Please design the block that joins shank and foot in a lifting exoskeleton's ankle; six a year, left and right. Datum: the pitch axis at mid-width, x forward, z up.

The shank's fork is 56 mm wide inside, with a 20 mm pin along y in two 32004 bearings. The foot's lugs are 42 mm apart, with a 15 mm pin along x at z = -56 in two 30202 bearings. Both axes turn ±20°, and roll must stop there against the foot's deck at z = -80. A cylinder's rod end (10 mm pin, 14 mm ball, 28 mm head) comes from above to x = -48, z = 4, with 7.9 kN.

Springs reach up to z = -32 at x = 50 and -66, y = ±31. The inboard pair is 25 mm across and presses with up to 5.4 kN each; the outboard coils, 11 mm inside, need centring. A sensor bracket sits on the outer side: M3 at x = 37 and 45, 3 mm dowels at x = 41, z = ±5.5.

Two crossing pairs of bearing seats must stay true to each other, so this is one block of 7075-T6, milled from six sides, bored, tumbled and anodised. A welded cross would need the same boring afterwards.

The body is 54 mm wide, 1 mm clear of each shank cheek. With the axes 56 mm apart, 17.5 mm of metal remains between the levels of the two seats.

The wings over the springs are 10 mm thick and reach y = ±44. The body's 54 mm width already covers about a third of each urethane spring, which keeps their bending low. An M6 hole lies over each spring; in the outboard pair, screw heads centre the coils.

The keel's lower corners, at y = ±27 and z = -71.7, meet the deck at exactly 20° of roll, so no separate stop is needed. A 14.1 mm slot, open at the top and rear, admits the rod end and holds its pin on both sides.

Spring holes and bracket seats are repeated on both sides, so one part serves either foot.

CAD program (FreeCAD, mm):

```python
"""Ankle cross."""

import math
import FreeCAD as App
import Part
from FreeCAD import Vector

ANKLE_DROP = 56  # from the pitch axis down to the roll axis
RANGE = {"ankle roll": (-20, 20)}
PITCH = {3: 0.5, 6: 1}
LEAD_IN = 0.5
RUN = 0.05
CUP_GRIP = 0.03
LARGE = dict(outer=42, width=15, hub=54, wide=54, shim=0.5)
SMALL = dict(outer=35, width=11.75, hub=44, wide=40, shim=0.5)
PROUD, SHIELD_T = 1, 0.3  # between hub and cheek; a Nilos ring's sheet
HUB = LARGE["hub"] / 2
SMALL_HUB = SMALL["hub"] / 2
SHORT_REACH = 41
BRACKET_PIN, BRACKET_PIN_DEPTH = 3, 5
BALL_W = 14
EYE_PIN = 10
ANKLE_LEVER = (-48, 4)
ANKLE_SLOT = (-28, -13)
ANKLE_GAP = (30, 11)
SPRING_X, SPRING_Y, BUFFER = (50, -66), 31, (10.5, 25, 50)  # the urethane spring, ISO 10069-1: bore, outside, length
ANKLE_SPRINGS = [(x, s * SPRING_Y) for x in SPRING_X for s in (-1, 1)]
WING_Z = -32
DECK_Z = -80
WING_T = 10
X, Y, Z = Vector(1, 0, 0), Vector(0, 1, 0), Vector(0, 0, 1)
BOTH = (1, -1)


def outline(corners):
    """A face from corners (point, corner radius)."""
    points, arcs = [p for p, r in corners], []
    for k, (p, r) in enumerate(corners):
        a = (points[k - 1] - p).normalize()
        b = (points[(k + 1) % len(points)] - p).normalize()
        half = a.getAngle(b) / 2
        if r:
            middle = p + (a + b).normalize() * (r / math.sin(half) - r)
            arcs.append((p + a * (r / math.tan(half)), middle, p + b * (r / math.tan(half))))
        else:
            arcs.append((p, p, p))
    edges = []
    for k, (start, middle, end) in enumerate(arcs):
        following = arcs[(k + 1) % len(arcs)][0]
        if (start - end).Length > 1e-6:
            edges.append(Part.Arc(start, middle, end).toShape())
        if (end - following).Length > 1e-6:
            edges.append(Part.LineSegment(end, following).toShape())
    return Part.Face(Part.Wire(edges))


def slot(x0, x1, half_width, z0, z1, radius):
    corners = [(x0, -half_width), (x1, -half_width), (x1, half_width), (x0, half_width)]
    return outline([(Vector(x, y, z0), radius) for x, y in corners]).extrude(Z * (z1 - z0))


def hole(at, into, section):
    """A turned cutter from (radius, depth) points."""
    points = [Vector(r, 0, depth) for r, depth in section]
    cutter = Part.Face(Part.makePolygon(points + points[:1])).revolve(Vector(0, 0, 0), Z, 360)
    cutter.Placement = App.Placement(at, App.Rotation(Z, into))
    return cutter


def reamed(at, into, d, depth, through=True):
    pilot, drill_depth = round(d - 0.2, 1), depth + (0 if through else 1)
    floor = [(0, depth)] if through else [(pilot / 2, depth), (pilot / 2, drill_depth), (0, drill_depth + 0.3 * pilot)]
    return hole(at, into, [(0, 0), (d / 2 + 0.3, 0), (d / 2, 0.3), (d / 2, depth), *floor])


def tapped(at, into, d, depth, through=False):
    pitch = PITCH[d]
    pilot, drill_depth = round(d - pitch + 0.01, 1), depth + (0 if through else 2 * pitch)
    floor = [(0, depth)] if through else [(pilot / 2, depth), (pilot / 2, drill_depth), (0, drill_depth + 0.3 * pilot)]
    return hole(at, into, [(0, 0), (d / 2, 0), (d / 2, depth), *floor])


def seat_depth(size):
    return size["width"] + SHIELD_T + size["shim"] - PROUD


def bearing_seats(size, centre, axis):
    """Two N7 seats with a shoulder between them."""
    r, depth = (size["outer"] - CUP_GRIP) / 2, seat_depth(size)
    cutters = [Part.makeCylinder((size["outer"] - 6) / 2, size["wide"], centre - axis * (size["wide"] / 2), axis)]
    for s in BOTH:
        cutters.append(hole(centre + axis * (s * size["wide"] / 2), axis * -s,
                            [(0, 0), (r + LEAD_IN, 0), (r, LEAD_IN), (r, depth), (0, depth)]))
    return cutters


def bracket_seat(y, into):
    """Screw and dowel holes for a board bracket."""
    screws = [tapped(Vector(SHORT_REACH + step, y, 0), into, 3, 11) for step in (-4, 4)]
    pins = [reamed(Vector(SHORT_REACH, y, z), into, BRACKET_PIN, BRACKET_PIN_DEPTH, through=False) for z in (-5.5, 5.5)]
    return screws + pins


(front, rear), wing = SPRING_X, (BUFFER[1] + 1) / 2
tilt = math.radians(RANGE["ankle roll"][1])
stop = (DECK_Z + ANKLE_DROP + HUB * math.sin(tilt)) / math.cos(tilt)  # this edge meets the base at the end of the roll
keel = [(7, -ANKLE_DROP - SMALL_HUB), (HUB, stop - ANKLE_DROP), (HUB, WING_Z)]

side = [(rear - wing, WING_Z, 0), (front + wing, WING_Z, 0), (front + wing, WING_Z + WING_T, 0), (54, 8, 4),
        (0, HUB + 2, HUB), (-61, 18, 12), (rear - wing, WING_Z + WING_T, 0)]
body = outline([(Vector(x, -HUB, z), r) for x, z, r in side]).extrude(Y * (2 * HUB))
wings = [Part.makeBox(2 * wing, 2 * (SPRING_Y + wing), WING_T, Vector(x - wing, -SPRING_Y - wing, WING_Z)) for x in (front, rear)]
keel_points = keel + [(-y, z) for y, z in keel[::-1]]
keel_block = outline([(Vector(-SMALL["wide"] / 2, y, z), 0) for y, z in keel_points]).extrude(X * SMALL["wide"])
cross = body.multiFuse(wings + [keel_block]).removeSplitter()

cutters = [
    slot(-100, ANKLE_SLOT[0], BALL_W / 2 + RUN, ANKLE_SLOT[1], HUB, 6.5),
    slot(ANKLE_GAP[0], 100, ANKLE_GAP[1], WING_Z + WING_T, HUB, 6.5),  # between the two front posts
]
cutters += bearing_seats(LARGE, Vector(0, 0, 0), Y)
cutters += bearing_seats(SMALL, Vector(0, 0, -ANKLE_DROP), X)
cutters.append(reamed(Vector(ANKLE_LEVER[0], HUB, ANKLE_LEVER[1]), Y * -1, EYE_PIN, 2 * HUB))
for x, y in ANKLE_SPRINGS:
    cutters.append(tapped(Vector(x, y, WING_Z), Z, 6, WING_T, through=True))
for s in BOTH:
    cutters += bracket_seat(s * HUB, Y * -s)
for cutter in cutters:
    cross = cross.cut(cutter)

result = cross
Part.show(result)
```
